Stiff air tubes won't lie down by themselves, and here they must. Two 4 mm tubes and three 2 mm leads run along a channel in a 12 mm aluminium plate, 20 mm wide with its floor 7 mm above the plate's underside. Once per cycle the plate rises until a cylinder's body is only 2 mm above it. The part keeps all five lines below the plate's top face at that spot and must not stand above it itself. It may sink into the plate up to 8 mm deep, over 45 mm across the channel and 15 mm along it. The lines, in the order lead, lead, tube, tube, lead, are pressed in by hand from above. One per module makes 60 a year.

The clip sits flush in a pocket across the channel. At 7 mm high it leaves 5 mm of plate below, enough for two M3 threads. The 40 x 10 mm outline has round ends, so an end mill can cut the matching pocket.

The line centres lie 4.4 mm above the clip's base. That puts the top of a 4 mm tube 0.6 mm below the plate's face and still leaves 2.5 mm of acetal under its seat. Seats are 0.2 mm under the line's size, with mouths of 3.2 and 1.6 mm that the lines snap through. Between neighbouring seats at least 1.4 mm remain.

The screws stand 30 mm apart, outside the lines, in counterbores 3.5 mm deep that hide their 3 mm heads. The mouths are milled from above. The round seats beneath them are drilled from the side through a jig, since no straight cutter can reach them from the top.

The part in build123d (millimetres):

```python
"""Channel clip. It keeps tubes and leads down in the channel where they pass under the lift barrel"""

from build123d import *

SIDES = (-1, 1)
CLEARANCE = {3: 3.4, 5: 5.5, 8: 8.5}
PLATE_T = 12
TUBE_D = 4
LEAD_D = 2
LANES = [(-8.4, LEAD_D), (-4.9, LEAD_D), (-0.6, TUBE_D), (4.6, TUBE_D), (8.8, LEAD_D)]  # across the channel
LANE_Z = 9.4  # over the plate's underside
CLIP_W = 40
CLIP_SCREWS = 30
CLIP_MOUTH = {LEAD_D: 1.6, TUBE_D: 3.2}
CLIP_GRIP = 0.2  # each seat squeezes its line
CHANNEL_CLIP_T = 10
CHANNEL_CLIP_H = 7
CHANNEL_CLIP_CBORE_D, CHANNEL_CLIP_CBORE = 6.5, 3.5  # for M3 heads
CHANNEL_CLIP_Z = PLATE_T - CHANNEL_CLIP_H


def handed(points, sides=SIDES):
    """Points of the right side, for the sides asked for."""
    return [(side * x, y) for side in sides for x, y in points]


def from_above(points, z):
    return [Location((x, y, z)) for x, y in points]


def channel_clip_outline():
    with BuildSketch() as flat:
        SlotOverall(CLIP_W, CHANNEL_CLIP_T)
    return flat.sketch


with BuildPart() as clip:
    extrude(channel_clip_outline(), CHANNEL_CLIP_H)
    with BuildSketch(Plane.XZ):
        for x, d in LANES:
            with Locations((x, LANE_Z - CHANNEL_CLIP_Z)):
                Circle((d - CLIP_GRIP) / 2)
                Rectangle(CLIP_MOUTH[d], CHANNEL_CLIP_H, align=(Align.CENTER, Align.MIN))
    extrude(amount=CHANNEL_CLIP_T / 2, both=True, mode=Mode.SUBTRACT)
    with Locations(from_above(handed([(CLIP_SCREWS / 2, 0)]), CHANNEL_CLIP_H)):
        CounterBoreHole(CLEARANCE[3] / 2, CHANNEL_CLIP_CBORE_D / 2, CHANNEL_CLIP_CBORE)

result = clip.part
```
